- One tooth of the fixed ring in a cycloidal reducer.
- It lies in a half-round groove of 10 mm diameter in an iron case and should be free to spin there.
- Bearing rings close the groove at both ends, 42 mm apart.
- Two hardened lobed discs, each 19 mm thick, roll and push against its open side. Contact pressure reaches about 1,700 MPa at the rated load, with five times the torque in an emergency stop.
- Play in the groove adds directly to the joint's lost motion; 0.001 mm is the aim.
- Grease, under 60 °C.
- Forty per unit: 400,000 a year.

At this contact pressure a soft core gains nothing in so small a piece, so the pin is 100Cr6, hardened through. For 400,000 a year, heading from wire gives a blank close to length with almost no scrap, and centreless grinding makes it round and straight quickly.

Grinding every pin and groove to match within 0.001 mm isn't practical. The pins are sorted by diameter and a grade is picked for each case; nominal is 9.999 mm. The length is 41.7 mm, which leaves 0.3 mm between the bearing rings so that the pin can't bind as it spins. Both ends have a 0.5 mm chamfer, which lets the pin slide into its groove at assembly without shaving the iron. It has no other features, so it can go in either way up.

The model, in build123d:

```python
"""Ring pin."""

from build123d import *

EDGE = 0.5
GRADED_PLAY = 0.001
PIN_GROOVE_D = 10
PIN_RING_W = 42
PIN_D, PIN_L = PIN_GROOVE_D - GRADED_PLAY, PIN_RING_W - 0.3

# Free to spin in its groove
with BuildPart() as pin:
    Cylinder(PIN_D / 2, PIN_L)
    chamfer(pin.edges().filter_by(GeomType.CIRCLE), EDGE)

result = pin.part
```
